In a small screwdriving spindle one 2.5 mm steel ball locks the bit. Your part keeps the ball in and lets it out when a finger lifts it.

Heights are from the ball's centre, upward, in mm. The spindle is 7.95 in diameter up to 18, and 10 above 19. Locked, the ball's outer side lies 4.0 from the axis; to free the bit it must move out by at least 0.5. A retaining ring below has its top face at −6, another above has its underside at 21, and the part slides between them. A spring, 9.8 outside, bears on the spindle's step at 18 and is 14 long at rest; it pushes the part down with about 3 N.

All this turns at 1,000 rpm inside a 17 mm bore. A window in the bore's rear, from −7 to 14, admits the fingertip; a screwed-on cover shuts it whenever the spindle runs, and is moved aside only to change the bit. 300 a year, dry, handled at every bit change.

The inside does the work. A land bored to 8 mm runs on the spindle and backs the ball. Below it the bore opens through a short cone to 10.2 mm, so when the sleeve rises the ball can move out by 1.1 mm, twice what the bit needs. The cone pushes it back in on the way down.

A length of 23 mm between rings 27 mm apart gives 4 mm of lift, which carries the land clear of the ball. Above the land the bore is 10.2 mm again, for the spring and to pass the 10 mm part of the spindle.

Outside, the body is 13 mm with a 16 mm collar at the top. That makes a 1.5 mm ledge for the fingertip, still 2 mm inside the window when lifted, and leaves 0.5 mm to the housing.

The ball presses on a very small spot, so I turn it in 42CrMo4, harden it and grind the land. Blackening finishes it.

CAD program (build123d, mm):

```python
"""Chuck sleeve. Its land holds the ball in the bit's groove; a finger in the housing's window lifts it by its collar, and the bit pulls out downward.

z = 0 is the sleeve's lower end, 6 below the ball's centre when locked. SLEEVE_Z and SPINDLE_BEARING_Z are heights in the whole machine, where the ball's centre is at 422."""

from build123d import *

SPINDLE_BEARING = (10, 19, 5)
SPINDLE_BEARING_Z = (444, 464.5)
CHUCK_D = 8
SLEEVE_Z = 416
SLEEVE_D = 13
SLEEVE_COLLAR = (16, 14)
SLEEVE_LAND = (4, 10)
SLEEVE_LIFT = 4


def outline_of(points):
    """A face through points (x, y), or (x, y, radius) where the corner is round."""
    face = Face(Wire.make_polygon([p[:2] for p in points]))
    for x, y, radius in (p for p in points if len(p) == 3):
        face = face.fillet_2d(radius, [face.vertices().sort_by_distance((x, y, 0))[0]])
    return face


def turned(points, mode=Mode.ADD):
    """Revolves the half section through points (diameter, z) about z."""
    revolve(Plane.XZ * outline_of([(p[0] / 2, *p[1:]) for p in points]), Axis.Z, mode=mode)


def sleeve_of(outside, inside):
    """A turned piece between two profiles (diameter, z) that run upward."""
    with BuildPart() as sleeve:
        turned(outside + inside[::-1])
    return sleeve.part


def chuck_sleeve_profiles():
    length, (low, high), room = SPINDLE_BEARING_Z[0] - 1 - SLEEVE_LIFT - SLEEVE_Z, SLEEVE_LAND, SPINDLE_BEARING[0] + 0.2
    collar, ledge = SLEEVE_COLLAR
    return ([(SLEEVE_D - 0.6, 0), (SLEEVE_D, 0.3), (SLEEVE_D, ledge), (collar - 0.4, ledge), (collar, ledge + 0.2), (collar, length)],
            [(room, 0), (room, low - 1), (CHUCK_D, low + 1), (CHUCK_D, high), (room, high), (room, length)])


result = sleeve_of(*chuck_sleeve_profiles())
```
